The outermost slat on the left of a folding seat has to be wide for the thighs in front, yet slip past the chair's post behind. Measure sideways from the chair's middle and rearward from the front seat rail's axis.

The next slat's edge is at 149.5 mm; leave a gap for rain. In front, the rear leg's inner face is at 204.3 mm. From 190 mm rearward the slat passes inside the post, whose face is at 180 mm.

Rails at 0 and 342 mm carry tongues 8 wide and 4 high. Screws of 3.5 mm rise at 11 and 331 mm, 161.5 mm from the middle, and reach 9 mm into the slat. The slat helps tie the rails: 174 N, trying to part them. Outdoor use; 20,000 a year.

The inner edge is straight, at 154 mm, for a 4.5 mm gap. In front the outer edge runs at 201 mm, which makes the slat 47 mm wide and clears the leg by 3.3 mm. At the rear it is 23 mm wide and ends at 177 mm, 3 mm inside the post.

Between the two widths the edge follows a smooth S-curve, from 79 to 179 mm behind the front axis. It is therefore fully narrow before the post's zone begins, and has no corner to catch a leg.

The piece is routed from 12 mm acacia board, 395 mm long, with all face edges rounded to 2 mm. Housings 8.2 × 4.2 mm drop over the tongues and carry the pull at about 174/(23 × 4) = 1.9 MPa at the narrow end. The pilots are 9.5 mm deep and don't break the top.

The model, in CadQuery:

```python
"""Left edge slat, face up. X runs rearward from its front end, 21 mm ahead of the front rail's axis.
Y runs toward the chair's middle, from a line 165.5 mm left of it; Z = 0 is the underside."""

import cadquery as cq

EASE = 2  # radius of the edges
GLUE_GAP = 0.2
SLAT_T, WIDE_W, NARROW_W, SLAT_GAP = 12, 60, 23, 4.5
PILOT = 2.5
SLAT_PILOT_DEPTH = 9.5
POST_OUT = 201
SEAT_SPAN = 342
SEAT_L, SEAT_NOSE = 395, 21  # slats, and their reach past the front rail's axis
FLARE_FROM, FLARE_TO = 100, 200  # the edge slats narrow between these distances from the front
TONGUE_W, TONGUE_H = 8, 4  # on each rail; it lies in a housing in every slat, so that the seat ties the frames together
HOUSINGS = (SEAT_NOSE, SEAT_NOSE + SEAT_SPAN)
SCREW_OFF, EDGE_OFF = 11, 4  # the screws pass beside the steel bushes in the rails' ends, and the outer ones keep back from those ends
SEAT_PILOTS = (HOUSINGS[0] + SCREW_OFF, HOUSINGS[1] - SCREW_OFF)
WIDE_YS = [k * (WIDE_W + SLAT_GAP) for k in (-1, 0, 1)]
NARROW_YS = [WIDE_YS[-1] + (WIDE_W - NARROW_W) / 2 + k * (NARROW_W + SLAT_GAP) for k in (1, 2, 3)]


def housed(strip):
    """A seat slat with the two housings across its back."""
    housings = (
        cq.Workplane("XY")
        .pushPoints([(x, 0) for x in HOUSINGS])
        .rect(TONGUE_W + GLUE_GAP, 2 * WIDE_W)
        .extrude(TONGUE_H + GLUE_GAP)
    )
    return strip.cut(housings)


def waisted_outline(front, rear, inside, wide, narrow):
    """A board with one straight edge; the other runs in an S-curve from the point wide to the point narrow."""
    middle = ((wide[0] + narrow[0]) / 2, (wide[1] + narrow[1]) / 2)
    return (
        cq.Workplane("XY")
        .moveTo(front, inside)
        .lineTo(front, wide[1])
        .lineTo(*wide)
        .tangentArcPoint(middle, relative=False)
        .tangentArcPoint(narrow, relative=False)
        .lineTo(rear, narrow[1])
        .lineTo(rear, inside)
        .close()
    )


def make_right_edge_slat():
    outline = waisted_outline(0, SEAT_L, -NARROW_W / 2, (FLARE_FROM, POST_OUT - NARROW_YS[-1]), (FLARE_TO, NARROW_W / 2))
    strip = outline.extrude(SLAT_T).faces("|Z").edges().fillet(EASE)
    pilots = (
        cq.Workplane("XY")
        .pushPoints([(x, -EDGE_OFF) for x in SEAT_PILOTS])
        .circle(PILOT / 2)
        .extrude(SLAT_PILOT_DEPTH)
    )
    return housed(strip.cut(pilots))


result = make_right_edge_slat().mirror("XZ")
```
